The load surface of a small indoor transport vehicle covers a welded frame, 994 x 494 mm outside, whose flat top with its infill plate supports nearly the whole area under 500 kg. Taking the frame's centre as datum, M10 screws enter the frame's top at x ±175 and ±481, y ±204, and at x ±481, y 0; M6 screws enter the frame's +X end at y 185 and 233 and the opposite end half a turn round, and M4 screws enter its -Y side at x ±102, all about 10 mm below the frame's top. It is wiped with solvent after every job and hands touch its edges; 40 are built a year.

Since the frame and its plate carry the load, this part only has to be a tough, clean skin. Bare 304 needs no paint that solvent could lift, and 2 mm sheet folds from one laser-cut blank without tooling.

It measures 1,000 x 500 mm, with a 26 mm skirt on all four sides that hides the upper part of the frame and takes the side screws. Inside the skirt there is 1 mm all round, because a welded frame is never exact; shims fill the gap at the screws.

The skirts' straight parts run on to close the corners with a 0.5 mm gap, so the corners need no weld. Holes are 11 mm for M10, 6.6 for M6 and 4.5 for M4. The M4 holes are in the -Y skirt only, at x ±102. The frame has no thread at mid-length, so a third hole there would take no screw, and is left out.

Polishing also takes the burr off the edges, but alone it would leave them square, and hands touch them. Each corner is also open for the top 6 mm, 4 x 4 mm in plan, and the skirts' points stand free below the opening. Left square, they could cut a hand or catch a cloth. So the skirts' corners are rounded to 1 mm in the blank, and all cut edges are broken by 0.3 to 0.5 mm before folding. The model below shows the break, at 0.4 mm, round the skirts' straight parts only; the holes and the ends of the folds get it in the blank too.

The part in CadQuery (millimetres):

```python
"""Deck. X and Y start at the frame's centre; z = 0 is the deck's top face, 2 above the frame's top. DECK_Z and SKIRT_SCREW_Z are heights above the floor."""

import cadquery as cq

DECK_L, DECK_W, DECK_Z = 1000, 500, 313
SHEET, SHEET_R = 2, 2  # stainless sheet and its inner bend radius
CLEAR = {3: 3.4, 4: 4.5, 5: 5.5, 6: 6.6, 8: 9, 10: 11}
SKIRT, CORNER_GAP = 26, 0.5
CORNER_R, EDGE = 1, 0.4  # the skirts' rounded corners, and the break of the cut edges (0.3 to 0.5)
HANDLE_X, HANDLE_Y = 328, 204
HANDLE_PITCH = 306
HANDLE_SCREWS_X = [side * HANDLE_X + end * HANDLE_PITCH / 2 for side in (-1, 1) for end in (-1, 1)]
END_SCREW_X = HANDLE_SCREWS_X[-1]
SKIRT_SCREW_Z = 301
LINK_X = 102
PIVOT_Y = 209
ANGLE_SCREWS = 48
SIDES = (-1, 1)
BEND = SHEET + SHEET_R  # outer radius of a fold


def bent(plane, width, bottom, length):
    """A sheet folded down square at both sides, its section drawn on plane and extruded to length about it."""
    w = width / 2
    return (
        cq.Workplane(plane)
        .moveTo(-w, bottom)
        .lineTo(-w, -BEND)
        .tangentArcPoint((BEND, BEND))
        .lineTo(w - BEND, 0)
        .tangentArcPoint((BEND, -BEND))
        .lineTo(w, bottom)
        .lineTo(w - SHEET, bottom)
        .lineTo(w - SHEET, -BEND)
        .tangentArcPoint((-SHEET_R, SHEET_R))
        .lineTo(-w + BEND, -SHEET)
        .tangentArcPoint((-SHEET_R, -SHEET_R))
        .lineTo(-w + SHEET, bottom)
        .close()
        .extrude(length / 2, both=True)
    )


def skirt(length, height):
    """The straight part of a skirt, upright along X about its own middle. The holes and the ends of the folds are broken in the blank too, but not drawn so."""
    return (
        cq.Workplane("XY")
        .box(length, SHEET, height)
        .edges("|Y")
        .fillet(CORNER_R)
        .faces("|Y")
        .edges()
        .chamfer(EDGE)
    )


DECK_SCREWS = [(x, side * HANDLE_Y) for x in HANDLE_SCREWS_X for side in SIDES] + [(side * END_SCREW_X, 0) for side in SIDES]
LINK_HOLES_X = (-LINK_X, LINK_X)
ANGLE_HOLES_Y = [PIVOT_Y + side * ANGLE_SCREWS / 2 for side in SIDES]

x, y = DECK_L / 2 - SHEET / 2, DECK_W / 2 - SHEET / 2
ear = SKIRT - BEND - SHEET  # the straight part of each skirt runs on to close the corner
middle = ear / 2 - SKIRT  # of the straight part's height; the folded sections reach down to it
screw_z = SKIRT_SCREW_Z - DECK_Z

deck = bent("YZ", DECK_W, middle, DECK_L - 2 * BEND).union(bent("XZ", DECK_L, middle, DECK_W - 2 * BEND))

long_skirt = skirt(DECK_L, ear)
end_skirt = skirt(DECK_W - 2 * (SHEET + CORNER_GAP), ear).rotate((0, 0, 0), (0, 0, 1), 90)
for side in SIDES:
    deck = deck.union(long_skirt.translate((0, side * y, middle)))
    deck = deck.union(end_skirt.translate((side * x, 0, middle)))

deck = deck.cut(
    cq.Workplane("XY").pushPoints(DECK_SCREWS).circle(CLEAR[10] / 2).extrude(1.5 * SHEET, both=True)
)
deck = deck.cut(
    cq.Workplane("XZ", origin=(0, -y, screw_z))
    .pushPoints([(at, 0) for at in LINK_HOLES_X])
    .circle(CLEAR[4] / 2)
    .extrude(SHEET / 2, both=True)
)
for side in SIDES:
    deck = deck.cut(
        cq.Workplane("YZ", origin=(side * x, 0, screw_z))
        .pushPoints([(side * at, 0) for at in ANGLE_HOLES_Y])
        .circle(CLEAR[6] / 2)
        .extrude(SHEET / 2, both=True)
    )

result = deck
```
